Output shaft for the rolling wrist of an underwater grabber, driven by a sealed gearmotor. Sea water at 30 bar on its front end.

Distances run forward from the rear face of the rear bearing.
- Bearings 10 x 19 x 5: at 0 to 5 and 31 to 36. The rear one leans on the housing and must take the sea's thrust of 236 N. None of it may reach the gearmotor.
- Gearmotor: its shoulder is 0.2 behind the datum; a tang, 6 mm round and 3 thick, reaches to 5.8.
- Lip seal for a 10 mm shaft: at 37.5 to 41.5.
- Grabber's hub: bore 10.02, from 42.5 to 59.4, held by an M4 set screw at 46.5.

Torque is limited to 3 N m. If the jaws hold a pile, the vehicle can shove them sideways with 181 N, 133.5 mm ahead of the datum. One per vehicle, 40 a year.

The sideways shove decides the strength. At the front bearing's middle the lever is 133.5 - 33.5 = 100 mm, so 18.1 N m bend a 10 mm shaft to 184 MPa. The set screw's flat sees about as much. Annealed 316 yields at about 205: just enough for a rare shove. An 8 mm shaft would see 360 MPa. I stay with 316 because the shaft's end stands in the sea.

A 12.5 mm collar fills the 26 mm between the bearings. The sea's thrust passes from it into the rear bearing's inner ring. The shaft ends 0.5 mm inside that bearing, so it can't touch the gearmotor's shoulder.

A pocket 3.1 x 7.6 mm and 6 deep takes the tang with a little play; it passes torque and no thrust. The front end has a flat, 1 mm deep, for the set screw. It is turned from bar; pocket and flat are milled.

CAD program (FreeCAD, mm):

```python
"""Wrist shaft: z runs forward, and the rear face of the rear bearing, from which the brief counts, lies at z = -21.5."""

import FreeCAD as App
import Part
from FreeCAD import Vector

SLIP = 0.05
GRIP = 0.005  # a bearing is pressed onto its shaft (k6), and slides into its seat (H7)
BEARINGS = {"695": (5, 13, 4), "6800": (10, 19, 5)}  # bore, outside, width
SKIRT_Z = (-5.5, -21.5)
TANG = (6, 3, 6)
TANG_POCKET = (TANG[1] + 2 * SLIP, 7.6, 1.3)
OUTPUT_END = SKIRT_Z[1] + 0.5  # the shaft ends inside its rear bearing, which passes the sea's thrust to the can's wall, clear of the gearmotor
OUTPUT_D = 10
OUTPUT_TIP = 15
OUTPUT_COLLAR = 12.5
OUTPUT_FLAT = (1, 5)
SET_Z = 5
WRIST_REACH = 20


def half_section(points):
    """Half of a turned section through (r, z), or (r, z, size) where the corner is chamfered."""
    path = []
    for before, (r, z, *size), after in zip(points[-1:] + points, points, points[1:] + points[:1]):
        here = Vector(r, 0, z)
        path += [here + (Vector(p[0], 0, p[1]) - here).normalize() * size[0] for p in (before, after)] if size else [here]
    return Part.Face(Part.makePolygon(path + path[:1]))


face = WRIST_REACH

front, back, width, seat, (flat, long) = face + SKIRT_Z[0], SKIRT_Z[1], BEARINGS["6800"][2], (OUTPUT_D + GRIP) / 2, OUTPUT_FLAT
part = half_section([
    (0, face + OUTPUT_TIP), (OUTPUT_D / 2, face + OUTPUT_TIP, 0.5), (OUTPUT_D / 2, front + 1), (seat, front), (seat, front - width),
    (OUTPUT_COLLAR / 2, front - width), (OUTPUT_COLLAR / 2, back + width), (seat, back + width), (seat, OUTPUT_END, 0.3), (0, OUTPUT_END),
]).revolve(Vector(0, 0, 0), Vector(0, 0, 1), 360)
part = part.cut(Part.makeBox(OUTPUT_D, 2 * flat, long, Vector(-OUTPUT_D / 2, OUTPUT_D / 2 - flat, face + SET_Z - long / 2)))

# pocket for the gearmotor's tang
pocket_x, pocket_y, pocket_r = TANG_POCKET
pocket = Part.makeBox(pocket_x, pocket_y, TANG[2], Vector(-pocket_x / 2, -pocket_y / 2, OUTPUT_END))
pocket = pocket.makeFillet(pocket_r, [e for e in pocket.Edges if e.BoundBox.ZLength > TANG[2] / 2])

result = part.cut(pocket)
Part.show(result)
```
